- Closes the rear end of a servo motor over its resolver, and comes off for service. Datum: housing's end face z = 0, shaft axis, z outward.
- Housing: cross-shaped end, 89 mm over its flats, with an 80 mm opening. Four M3 threads at (±39.4, ±24.2), in lobes that end at x = ±44.5 and y = ±29.5.
- Gasket: sponge in a 1 mm rebate, needs a flat face over it.
- Inside: the spinning shaft end reaches z = 12, and the resolver, 33 mm across, reaches z = 1.5.
- The cover must be earthed through its fixings, although the outside is painted.
- Room: 20 mm behind the housing.
- IP65; 10,000 a year.

Only the middle needs depth, so the cover is a flat plate 3.5 mm thick with a round cap 66 mm across in the middle. The cap stands 13 mm above the plate and has a 3 mm roof. That leaves 1.5 mm beyond the shaft, and the cover stands 16.5 mm behind the housing.

It is die-cast in A380, parted at the bevel of the joint, with the cap leaning 2° so that it draws. The joint face is turned flat for the gasket. A lip 79.4 mm across and 2.5 mm deep is turned with it and centres the cover in the opening.

The countersinks are drilled after painting, so the screw heads sit on bare metal and earth the cover without a strap.

The lobes are small for this. A 6.8 mm countersink leaves 1.1 mm of metal beside it, so the screws may only be tightened lightly.

The model, in build123d:

```python
"""Cover. Its countersinks are bare metal: the four screws earth it to the housing."""

from functools import cache
from math import radians, sqrt, tan
from build123d import *

FLANGE = 89
COVER_T, CAP_D, CAP_H, CAP_EDGE = 3.5, 66, 13, 2.5
REAR_CROSS = (44.5, 29.5, 6.5, 29.2, 29.7, 1, 46.2)
RECESS_R = 1.2
GROOVES, GROOVE_W = (19.2, 22.2), 2.3
SEAM = 0.4  # bevel along the joints
STOCK = 0.5
LEAD_IN = 0.5
COVER_X, COVER_Y = 39.4, 24.2  # M3 cover screws at 0.6 Nm
M3_CLEAR = 3.4
M3_SINK = 6.8


def slope(degrees):
    return tan(radians(degrees))


def four(x, y):
    return [(x, y), (-x, y), (-x, -y), (x, -y)]


def outline(corners):
    """A flat shape through corners (x, y) or (x, y, radius)."""
    with BuildSketch() as shape:
        with BuildLine():
            Polyline([c[:2] for c in corners], close=True)
        make_face()
        for radius in sorted({c[2] for c in corners if len(c) > 2 and c[2]}):
            spots = [Vector(c[:2]) for c in corners if c[2:] == (radius,)]
            fillet([v for v in shape.vertices() if any((v.center() - s).length < 1e-4 for s in spots)], radius)
    return shape.sketch


def section(corners):
    """Half of a round piece through corners (r, z) or (r, z, radius), ready to revolve."""
    return Plane.XZ * outline(corners)


def cross_corners(sizes, grooved=False, crown=0):
    """The body's section. crown: draft of the lobed sides from a parting at y = 0."""
    half, lobe_w, lobe_r, tip, root, band_r, recess = sizes
    reach = recess * sqrt(2)
    quarter = [(half - lobe_w * slope(crown), lobe_w, lobe_r), (reach - lobe_w, lobe_w, RECESS_R),
               (root, reach - root, RECESS_R), (tip, half, band_r)]
    for x in GROOVES[::-1] if grooved else ():
        quarter += [(x + GROOVE_W / 2, half, 0.3), (x, half - GROOVE_W / 2, 0.9), (x - GROOVE_W / 2, half, 0.3)]
    upper = [(half, 0, 0)] * bool(crown) + quarter + [(-x, y, r) for x, y, r in quarter[::-1]]
    return upper + [(-x, -y, r) for x, y, r in upper]


def cross(sizes, z=0, **style):
    return Pos(Z=z) * outline(cross_corners(sizes, **style))


def shrunk(sizes, by):
    """The sizes of a cross that lies inside another."""
    return [size - by * (k != 5) for k, size in enumerate(sizes)]


COVER_SPOTS = four(COVER_X, COVER_Y)
CAP_WALL, LIP_R, LIP_H = 3, (37.3, 39.7), 2.5  # the lip centres it in the housing


@cache
def cover_casting():
    """As it leaves the die, which parts at the bevel of the joint."""
    rim, top, lean = CAP_D / 2, COVER_T + CAP_H, slope(2)
    with BuildPart() as casting:
        loft([cross(shrunk(REAR_CROSS, SEAM + STOCK), -STOCK), cross(REAR_CROSS, SEAM), cross(shrunk(REAR_CROSS, COVER_T * lean), COVER_T)], ruled=True)
        revolve(section([(0, 0), (rim + 2, 0), (rim + 2, COVER_T), (rim + CAP_H * lean, COVER_T, 1), (rim, top, CAP_EDGE), (0, top)]), Axis.Z)
        revolve(section([(LIP_R[0] - 0.1, -STOCK), (LIP_R[0], -LIP_H), (LIP_R[1] + STOCK, -LIP_H), (LIP_R[1] + STOCK + 0.1, -STOCK)]), Axis.Z)
        revolve(section([(0, -STOCK), (rim - CAP_WALL + top * lean + 1, -STOCK), (rim - CAP_WALL + top * lean, 0.5),
                         (rim - CAP_WALL, top - CAP_WALL, 1), (0, top - CAP_WALL)]), Axis.Z, mode=Mode.SUBTRACT)
    return casting.part


with BuildPart() as cover:
    add(cover_casting())
    revolve(section([(FLANGE, 0), (LIP_R[1], 0), (LIP_R[1], LEAD_IN - LIP_H), (LIP_R[1] - LEAD_IN, -LIP_H), (FLANGE, -LIP_H)]), Axis.Z, mode=Mode.SUBTRACT)
    with Locations([(x, y, COVER_T) for x, y in COVER_SPOTS]):
        CounterSinkHole(M3_CLEAR / 2, M3_SINK / 2, COVER_T, 90)

result = cover.part
```
